This plate forms the top and the bottom of a drone's hub; the two lie 22 mm apart, and we need 4,000 a year. From the hub's centre, x along the fixed arms, each position repeats in all four quadrants:
- folding-arm pivots, 3.15 mm shoulders that turn in the plate: (21.5, 37.2)
- M2.5 screws of the arm clips: (39.2, 85.9), (31.4, 90.4), (86.7, 29.4), (86.8, 20.4)
- M2.5 clamp screws: (43, 11), (97, 11); 2 mm pins: (43, 0), (97, 0)
- M2.5 rail hanger screws: (22.5, 95.5), (37.5, 95.5)
- M3 posts: (23.5, 23.5), (70, 0)

An open arm pushes up with 118 N at its clip and pulls down with 98 N at its pivot. A 36 mm square controller must pass through the middle. Buyers like spare M3 holes. Keep it light. Our routers can't take carbon fibre.

Top and bottom share one drawing, since every hole that either needs fits in the same outline. Phenolic laminate is light, and the router can cut it. At 1.6 mm, full thrust is estimated to give up to 52 MPa against about 100, still to be tested.

The outline, 199 × 213 mm, follows the fittings: four tabs run out to the clips and hangers fore and aft. Six windows take out weight between the load paths, and four slots lie over the fixed arms. The lobed central opening is 71 mm across both ways and passes the controller.

Pivot holes are 3.2 mm, a close running fit on the shoulders. Other holes are 2.7 mm for M2.5 and 3.2 mm for M3, and the pin holes are 2 mm, so that the pins press in. Twenty spare M3 holes are left for the buyer. Routed corners have a radius of 1.2 mm.

The model, in FreeCAD:

```python
"""Main plate."""

import math

import FreeCAD as App
import Part
from FreeCAD import Vector

SHEET = 1.6
M25_CLEAR = 2.7
M3_CLEAR = 3.2
ROUTED_R = 1.2  # corners of the routed plates
FOLDING = (300, 240, 60, 120)  # front right, front left, rear right, rear left
PIVOT_R = 43
FOLD = 59  # leaves the folded motor mounts just clear of the fixed ones
OPEN_CLIP, FOLDED_CLIP = 51, 65  # from the pivot
RIM = 99.5
PLATE_EDGE = [(RIM, 31.5), (96, 33.8), (76.5, 67.5), (77.2, 70.4), (46, 88.3), (46, 104), (43.5, 106.5), (22.5, 106.5), (19, 100)]
OPENING = [(35.5, 13), (30.5, 18.5), (21.5, 18.5), (19, 21), (19, 30), (14, 35.5), (9, 35.5), (7, 33.5)]
WINDOW = [(79.5, 9), (81.5, 11.5), (81.5, 20), (73, 25.7), (52, 13.7), (52, 8.5), (50, 6.5)]
WINDOW_TURNS = range(30, 360, 60)
SLOT_X, SLOT = (57.5, 82.7), [(9.3, 3), (6.3, 6)]
PIVOT_HOLE = 3.2
POST_SQUARE, POST_X = 23.5, 70
SPARE_HOLES = [(15.5, 95.5), (20.5, 54.5), (40, 21.5), (82, 47.5), (74.5, 60.5)]  # M3, for the builder's fittings
CLAMP_X = (43, 97)
CLAMP_BOLTS = 22
DOWEL_D = 2
CLIP_SCREWS = (9, 18)
RAIL_SPACING = 60
HANGER_Y = 95.5
HANGER_SCREWS = 15

X_AXIS, Z_AXIS = Vector(1, 0, 0), Vector(0, 0, 1)


def halved(points):
    """A whole outline from the half that lies above the x axis."""
    return points + [(x, -y) for x, y in reversed(points) if y]


def quartered(points):
    """A whole outline from its first quarter."""
    return halved(points + [(-x, y) for x, y in reversed(points) if x])


def four(x, y):
    return [(x, y), (-x, y), (-x, -y), (x, -y)]


def outline(points, radius):
    """A polygon with rounded corners."""
    points = [Vector(x, y, 0) for x, y in points]
    corners = []
    for before, corner, after in zip(points[-1:] + points[:-1], points, points[1:] + points[:1]):
        back = (before - corner).normalize()
        ahead = (after - corner).normalize()
        half = back.getAngle(ahead) / 2
        setback = radius / math.tan(half)
        middle = corner + (back + ahead).normalize() * (radius / math.sin(half) - radius)
        corners.append((corner + back * setback, middle, corner + ahead * setback))
    edges = []
    for (start, middle, end), following in zip(corners, corners[1:] + corners[:1]):
        edges.append(Part.Arc(start, middle, end).toShape())
        edges.append(Part.LineSegment(end, following[0]).toShape())
    return Part.Face(Part.Wire(edges))


def routed(points):
    return outline(points, ROUTED_R).extrude(Vector(0, 0, SHEET))


def holes(spots, diameter):
    return [Part.makeCylinder(diameter / 2, SHEET, Vector(x, y, 0)) for x, y in spots]


def plan(place, x=0, y=0):
    point = place.multVec(Vector(x, y, 0))
    return point.x, point.y


def clip_screw_spots(pivot, reach, back=-1):
    return [plan(pivot, reach, back * s) for s in CLIP_SCREWS]


POST_SPOTS = four(POST_SQUARE, POST_SQUARE) + [(POST_X, 0), (-POST_X, 0)]

pivot = App.Placement(Vector(), App.Rotation(Z_AXIS, FOLDING[2])) * App.Placement(Vector(PIVOT_R, 0, 0), App.Rotation(X_AXIS, 180))
folded = pivot * App.Placement(Vector(), App.Rotation(Z_AXIS, FOLD))
small = clip_screw_spots(pivot, OPEN_CLIP) + clip_screw_spots(folded, FOLDED_CLIP, back=1)
small += [(x, CLAMP_BOLTS / 2) for x in CLAMP_X] + [((RAIL_SPACING + s * HANGER_SCREWS) / 2, HANGER_Y) for s in (-1, 1)]

window = routed(halved(WINDOW))
slot = routed(quartered(SLOT))
cuts = [routed(quartered(OPENING))]
cuts += [window.rotated(Vector(), Z_AXIS, turn) for turn in WINDOW_TURNS]
cuts += [slot.translated(Vector(s * x, 0, 0)) for x in SLOT_X for s in (-1, 1)]
cuts += holes([p for xy in small for p in four(*xy)], M25_CLEAR)
cuts += holes([p for xy in SPARE_HOLES for p in four(*xy)] + POST_SPOTS, M3_CLEAR)
cuts += holes(four(*plan(pivot)), PIVOT_HOLE)
cuts += holes([(s * x, 0) for x in CLAMP_X for s in (-1, 1)], DOWEL_D)

result = routed(quartered(PLATE_EDGE)).cut(cuts)
Part.show(result)
```
